When a hard drive stops, this part lifts its six heads off three disks and keeps them parked. Take the arms' pivot as origin, x through the part's M1.6 screw at 36.9 mm, and heights from the drive's underside. The disks, 65 mm across and 0.8 thick, are centred on (18.1, 34.3), with undersides at 5.6, 8.4 and 11.2. Lift tabs slide at radius 32 to 33 and reach to 33.3. They arrive from +y about 0.55 above or below a disk's face, pressed towards it by some 25 mN, and park at y = −1.8, where they need 0.74. The heads' noses reach radius 32 and mustn't meet across a disk's plane. The screw's seat is at 10.1, with a steel bush 2.6 across and 2.8 long. A post on the base, its near face at x = 36 from y = 2.5 to 5.3, stops the ramp turning as the screw is driven. A running shock moves the disk edges about 0.1. Yearly: 2,000,000.

The tabs slide here at every stop, so the part is acetal, which runs dry on steel with little friction and wear. One moulding holds all six tracks, so their heights agree.

Each track starts at y = 6, only 0.4 from the disk's face, safely under the arriving tab. It climbs to 0.84 at y = 4.2. The head's middle crosses the disk's edge on this climb, with the tab at about y = 4.5, and the land then carries it clear. At y = 0.5 the track has dropped to 0.74, a hollow 0.1 deep in which the tab rests.

The fingers overlap the disk edge by about 1 mm. Slots leave 0.15 mm above and below each disk, more than its 0.1 of movement. The price is a lip only 0.25 thick at the entry.

Fins reach in to radius 31.6, between the noses of facing heads. The grooves open towards the pivot, so one slide in the mould forms them. The screw ear is 4.2 mm across, which leaves 0.8 of plastic round the bush.

The model, in CadQuery:

```python
"""Ramp."""

import math

import cadquery as cq

SPINDLE = (0, -39)
DISK_D = 65
DISK_T = 0.8
DISK_PITCH = 2.8
DISK_ZS = [5.6 + k * DISK_PITCH for k in range(3)]
STACK_TOP = DISK_ZS[-1] + DISK_T
BUSH_D, BUSH_H = 2.6, DISK_PITCH  # moulded in, so that the screw clamps steel
PIVOT = (-7.6, -77)
ARM_T = 0.8
FORM_H = 0.06
TAB_RISE = 0.2
TAB_LIFT = (DISK_PITCH - DISK_T - ARM_T) / 2 + TAB_RISE - FORM_H
RAMP_ANGLE, RAMP_SCREW_R, RAMP_EAR_D, RAMP_DISK_GAP = 16.5, 36.9, 4.2, 0.15
RAMP_RS, RAMP_YS = (32.3, 33.6, 34.8), (-6, 6)  # finger tips, groove floors, back; the two ends
RAMP_HIGH = TAB_LIFT + 0.1  # a detent: the tabs park in a hollow behind the high land, which carries the sliders clear of the disks' edges
RAMP_SLOPES = [(RAMP_YS[0], 0.1), (-3.4, TAB_LIFT), (0.5, TAB_LIFT), (1, RAMP_HIGH), (4.2, RAMP_HIGH), (RAMP_YS[1], 0.4)]
LIMITER_R, LIMITER = 31.6, [(-4.6, -0.1), (-3.2, 0.25), (2.6, 0.25), (3.4, -0.1)]  # fins between the flexures' noses keep parked sliders apart
RAMP_Z, RAMP_TOP = DISK_ZS[0] - 0.9, STACK_TOP + 0.9
RAMP_SEAT_Z = RAMP_TOP - BUSH_H
RAMP_EAR = [(33.6, RAMP_YS[0]), (36.7, RAMP_YS[0], 1.4), (36, -2), (36, 5, 0.8), (34.2, RAMP_YS[1]), (33, RAMP_YS[1])]


def both_edges(half):
    return half + [(x, -y) for x, y in reversed(half)]


def turned(profile):
    """A ring round the z axis from its profile (radius, z)."""
    return cq.Workplane("YZ").polyline(profile).close().revolve(360, (0, 0), (0, 1))


def ring(inner, outer):
    return turned([(inner, RAMP_Z), (outer, RAMP_Z), (outer, RAMP_TOP), (inner, RAMP_TOP)])


def disk_fingers(profile, length):
    """A bar of this profile (y, height over the disk's face) round each disk's plane, along x."""
    section = both_edges([(y, DISK_T / 2 + lift) for y, lift in profile])
    bars = cq.Workplane("YZ")
    for z in DISK_ZS:
        bar = cq.Workplane("YZ", origin=(0, 0, z + DISK_T / 2)).polyline(section).close().extrude(length)
        bars = bars.add(bar)
    return bars.combine()


def disk_slot(z):
    """The room that a disk's edge needs, in the ramp's frame."""
    return (
        cq.Workplane("XY", origin=(0, 0, z - RAMP_DISK_GAP))
        .transformed(rotate=(0, 0, -RAMP_ANGLE))
        .center(SPINDLE[0] - PIVOT[0], SPINDLE[1] - PIVOT[1])
        .circle((DISK_D + 0.5) / 2)
        .extrude(DISK_T + 2 * RAMP_DISK_GAP)
    )


tips, floor, back = RAMP_RS

# back wall
narrowing = (RAMP_SEAT_Z - RAMP_Z) * math.tan(math.radians(0.6))
ramp = turned([
    (floor, RAMP_Z),
    (back - narrowing, RAMP_Z),
    (back, RAMP_SEAT_Z),
    (back, RAMP_TOP),
    (floor, RAMP_TOP),
]).intersect(
    cq.Workplane("YZ")
    .polyline([
        (RAMP_YS[0] + narrowing, RAMP_Z),
        (RAMP_YS[1] - narrowing, RAMP_Z),
        (RAMP_YS[1], RAMP_SEAT_Z),
        (RAMP_YS[1], RAMP_TOP),
        (RAMP_YS[0], RAMP_TOP),
        (RAMP_YS[0], RAMP_SEAT_Z),
    ])
    .close()
    .extrude(40)
)

# screw ear
seat = cq.Workplane("XY", origin=(0, 0, RAMP_SEAT_Z))
ear = seat.polyline([c[:2] for c in RAMP_EAR]).close().extrude(BUSH_H)
for x, y, radius in (c for c in RAMP_EAR if len(c) == 3):
    corner = cq.selectors.NearestToPointSelector((x, y, RAMP_SEAT_Z + BUSH_H / 2))
    ear = ear.edges("|Z").edges(corner).fillet(radius)
ear = ear.union(seat.center(RAMP_SCREW_R, 0).circle(RAMP_EAR_D / 2).extrude(BUSH_H))
ramp = ramp.union(ear.intersect(ring(floor, 40)))

for profile, inner in ((RAMP_SLOPES, tips), (LIMITER, LIMITER_R)):
    ramp = ramp.union(disk_fingers(profile, back).intersect(ring(inner, floor)))

ramp = ramp.cut(seat.center(RAMP_SCREW_R, 0).circle(BUSH_D / 2).extrude(BUSH_H))
for z in DISK_ZS:
    ramp = ramp.cut(disk_slot(z))

result = ramp
```
